A crossbar in the moving middle stage of a forklift mast. With six other ties it keeps the stage's two channels square while a pallet hangs out at the side.

- It is welded between two upright spines with inner faces 612 mm apart.
- The spines reach 150 mm behind the channels. The seam needs about 6 mm of spine behind the bar.
- An oil hose runs up to 41 mm behind the channels. The lug that holds it on the inner stage reaches 59 mm, and rides past the bar as the mast lifts. The fixed stage begins at 154 mm; touch none of them.
- The whole stage passes 21 kNm sideways, and its channels also try to twist.
- The bar's weight is lifted with the stage.
- Indoor use.
- 120 a year.

Bending and twist together call for a closed section, so this is a sawn length of hollow section in S355: 80 mm deep, 60 mm high, with 8 mm walls. Its twisting stiffness is more than three times that of a solid square bar of the same weight.

It is cut square to 612 mm and butts between the spines, so the seam can run right round each end. The bar lies 64 to 144 mm behind the channels. That clears the hose by 23 mm and the hose's lug by just under 5 mm, and leaves 6 mm of spine behind it for the rear seam.

Once both ends are welded the tube is shut, and hot air in it would blow through the last of the seam. An 8 mm hole in the lower wall lets it out, and faces down so that no water collects. Saw and drill are all the work it needs.

The model, in OpenSCAD:

```openscad
// Middle thin tie.

$fn = 96;
eps = 0.01;

BEAM_W = 55;
STAGE_GAP = 4;
OUTER_X = 420;  // backs of the channels
MIDDLE_X = OUTER_X - (BEAM_W + STAGE_GAP);
TIE_D = 80;
TIE_CORNER = 1.5;  // the corner's radius in walls
TIE_VENT = 8;
MIDDLE_DEPTH = 144;  // from the channels to the backs of the ties
MIDDLE_THIN_TIE = [750, 810, 8];
back = MIDDLE_X;
depth = MIDDLE_DEPTH;
tie = MIDDLE_THIN_TIE;

high = tie[1] - tie[0];
wall = tie[2];
middle = TIE_D / 2 - depth;

module rounded_rectangle(width, height, radius) {
    offset(r = radius)
        square([width - 2 * radius, height - 2 * radius], center = true);
}

difference() {
    rotate([90, 0, 90])
        linear_extrude(height = 2 * (back - BEAM_W), center = true)
            translate([middle, high / 2])
                difference() {
                    rounded_rectangle(TIE_D, high, TIE_CORNER * wall);
                    rounded_rectangle(TIE_D - 2 * wall, high - 2 * wall, (TIE_CORNER - 1) * wall);
                }
    translate([0, middle, -eps])
        cylinder(d = TIE_VENT, h = wall + 1 + eps);
}
```
